When plates are stripped from one end of a barbell, that end can lift out of its fork with 125 N; a swinging catch on the right-hand column of a squat rack must hold it, 5,000 a year. It pivots in two 8.5 mm holes in line across a 45 mm square tube, and from that axis a shaft of 25 to 32 mm lies with its centre 30 mm toward the lifter and 21 to 26 mm up, in a fork 50 mm wide. The catch hangs beside the fork when not in use, is swung over the shaft by hand and stays there by its own weight.

Bent rod makes pivot and catch in one piece: 8 mm S355, CNC-bent and zinc plated.

The catch lies in a plane 36 mm from the tube's centre, 7 mm clear of the fork. It is a U with legs 60 mm apart and 50 mm from pivot to crosspiece. The free leg's inner side passes 56 mm from the pivot. The far edge of a 32 mm shaft is 55.3 mm away, so the span is as small as it can be.

The pivot's far end is reduced to M6. A lock nut tightens against that step, 0.5 mm outside the tube, so the hook stays free to turn. At the other side the first bend, with a 15 mm radius, begins inside the hole's edge and acts as the shoulder.

A lifting bar settles in the U's far corner. The line from there to the pivot passes 40 mm from the near corner, which bends most: 125 × 40 / 50 = 100 MPa.

CAD program (CadQuery, mm):

```python
"""Right hook."""

import cadquery as cq

INNER_TUBE = 45
M6 = 6
HOOK = 8
HOOK_OUT, HOOK_REACH, HOOK_SPAN = 36, 50, 60
HOOK_THREAD = 9
HOOK_PLAY = 0.5
HOOK_RADII = (15, 12, 12)  # the wide first bend is the shoulder opposite the nut
HOOK_NUT_X = INNER_TUBE / 2 + HOOK_PLAY


def bent_rod(corners, diameter, radii):
    """A round rod along the corners, which are all right angles."""
    points = [cq.Vector(*corner) for corner in corners]
    edges = []
    start = points[0]
    for before, corner, after, radius in zip(points, points[1:], points[2:], radii):
        along = (corner - before).normalized()
        onward = (after - corner).normalized()
        bend_start = corner - along * radius
        bend_end = corner + onward * radius
        edges.append(cq.Edge.makeLine(start, bend_start))
        edges.append(cq.Edge.makeTangentArc(bend_start, along, bend_end))
        start = bend_end
    edges.append(cq.Edge.makeLine(start, points[-1]))
    path = cq.Wire.assembleEdges(edges)

    profile = cq.Plane(origin=points[0], normal=points[1] - points[0])
    return cq.Workplane(profile).circle(diameter / 2).sweep(path)


def hook_corners(side):
    x = side * HOOK_OUT
    return [(-side * (HOOK_NUT_X + HOOK_THREAD), 0, 0), (x, 0, 0), (x, 0, -HOOK_REACH), (x, -HOOK_SPAN, -HOOK_REACH), (x, -HOOK_SPAN, 0)]


side = 1

thread_cut = (
    cq.Workplane("YZ", origin=(-side * HOOK_NUT_X, 0, 0))
    .circle(HOOK)
    .circle(M6 / 2)
    .extrude(-side * HOOK_THREAD)
)

result = bent_rod(hook_corners(side), HOOK, HOOK_RADII).cut(thread_cut)
```
